Control wires reach our contactor from above or from below. On each side of the magnet's moving half, one conductor must therefore join an upper and a lower terminal.

Take the middle of the conductor as datum. The terminals are M3 screws 35.5 mm above and below it, each clamping wires of up to 2.5 mm2 in a cell 7.4 mm wide at its seat. Below the seat each screw has a well 5.2 mm across and 3.7 mm deep. Plastic pegs of 1.2 mm stand 13 mm above and below the middle. About 30 mm from the middle the conductor passes through a notch 5.2 mm wide and 1.7 mm high. An insulating screen stands 2.4 mm from the centre line on the inner side.

One end of the winding, 0.1 mm wire, arrives at the middle, 3.5 mm outward, and has to be soldered on. The current stays below 0.3 A. Yearly need: 600,000.

The current is tiny, so threads and handling set the sizes. Brass C260 forms, taps and solders well. The strap is 1.6 mm thick, made in a progressive die and tin plated.

In plain 1.6 mm sheet an M3 thread has only three turns. A collar drawn 1.4 mm deep brings it to 3.0 mm, or six turns. The collar is 4.6 mm across and fits the 5.2 mm well.

The strip is 4.6 mm wide, which clears the screen and the notch. At the ends it widens to pads of 7.2 x 6.9 mm, so that a wire on either side of the screw lies on metal. Two 1.4 mm holes take the pegs. A lug at mid-length, 1.6 mm wide, stands out 2 mm for the lead to be wrapped and soldered on.

The part in CadQuery (millimetres):

```python
"""Coil strap."""

import cadquery as cq

COIL_Y = 35.5
STRAP_T = 1.6
STRAP_W = 4.6
STRAP_PAD = (7.2, 6.9)
STRAP_COLLAR = 1.4
STRAP_HOLE = 1.4
STAKE_Y = 13
LUG = (2, 1.6)
COIL_THREAD = (3, 0.5)


pads = (
    cq.Workplane("XY")
    .rarray(1, 2 * COIL_Y, 1, 2)
    .rect(*STRAP_PAD)
    .extrude(STRAP_T)
    .edges("|Z")
    .fillet(1)
)

# a lead is wrapped and soldered on this lug
lug = (
    cq.Workplane("XY")
    .center(STRAP_W / 2, 0)
    .rect(2 * LUG[0], LUG[1])
    .extrude(STRAP_T)
    .edges("|Z")
    .fillet(0.5)
)

# drawn collars behind the sheet, tapped through
collars = (
    cq.Workplane("XY")
    .rarray(1, 2 * COIL_Y, 1, 2)
    .circle((COIL_THREAD[0] + STRAP_T) / 2)
    .extrude(-STRAP_COLLAR)
)

strap = (
    cq.Workplane("XY")
    .rect(STRAP_W, 2 * COIL_Y)
    .extrude(STRAP_T)
    .union(pads)
    .union(lug)
    .union(collars)
    .faces(">Z")
    .workplane(origin=(0, 0, 0))
    .rarray(1, 2 * STAKE_Y, 1, 2)
    .hole(STRAP_HOLE)
    .faces(">Z")
    .workplane(origin=(0, 0, 0))
    .rarray(1, 2 * COIL_Y, 1, 2)
    .hole(COIL_THREAD[0])
)

result = strap
```
